The snow blower's discharge chute turns on a fixed neck and must not lift off it. Three of these parts hold it down, spaced round the neck; 900 a year in all.

Heights are from the underside of the chute's 5 mm toothed ring, radii from the chute's axis. The neck has a steel lip of 80 mm radius, from 2 to 5 mm below the ring, on a spigot of 70 mm radius. A fixed plate lies 12 mm below the ring. The worm that turns the ring comes in to a radius of 96 mm.

The ring has 5.5 mm holes in pairs at 87.5 mm radius, 26 degrees apart. The chute weighs 6.6 kg, turns 200 degrees at 5 rpm, and gets wet, iced and never greased, down to -20 °C.

It has to slide on steel without grease, so I choose acetal. For 900 a year it is milled from a block; a mould would cost more than it saves.

The section is a hook. Its body fills the radii from 80.6 to 95 mm, between the lip and the worm, with 1 mm left to the worm. Below the lip a 5.4 mm thick nose reaches in to 74 mm, which gives 6 mm of overlap and stays 4 mm off the spigot. Play is 0.6 mm both under and around the lip, so a little ice or paint does not bind it.

The part is 11 mm high and passes 1 mm above the fixed plate. It spans 38 degrees, enough for two M5 threads 26 degrees apart with material beyond each. Two screws from above also keep it from twisting.

CAD program (CadQuery, mm):

```python
"""Keeper. It hangs under the ring, whose underside is z = 0, and hooks under the neck's lip."""

import math
import cadquery as cq

SIDES = (-1, 1)  # left, right
SPIGOT_R = 70
LIP_R = 80
LIP_LOW = 516
LIP_TOP = 519
SLIDE_T = 2
RING_LOW = LIP_TOP + SLIDE_T
KEEPER_BOLT_R = 87.5
KEEPER_SPREAD = 13
KEEPER_OUT = 95
KEEPER_H = 11
KEEPER_PLAY = 0.6


def polar(radius, angle):
    return radius * math.cos(math.radians(angle)), radius * math.sin(math.radians(angle))


KEEPER_HOOK = LIP_LOW - RING_LOW - KEEPER_PLAY

hook, bore, spread = KEEPER_HOOK, LIP_R + KEEPER_PLAY, KEEPER_SPREAD + 6
keeper = (
    cq.Workplane("XZ")
    .polyline([(bore, 0), (KEEPER_OUT, 0), (KEEPER_OUT, -KEEPER_H), (SPIGOT_R + 4, -KEEPER_H), (SPIGOT_R + 4, hook), (bore, hook)])
    .close()
    .revolve(2 * spread, (0, 0, 0), (0, 1, 0))
    .rotate((0, 0, 0), (0, 0, 1), -spread)
)
bolts = (
    cq.Workplane("XY")
    .pushPoints([polar(KEEPER_BOLT_R, s * KEEPER_SPREAD) for s in SIDES])
    .circle(2.5)
    .extrude(-KEEPER_H)
)

result = keeper.cut(bolts)
```
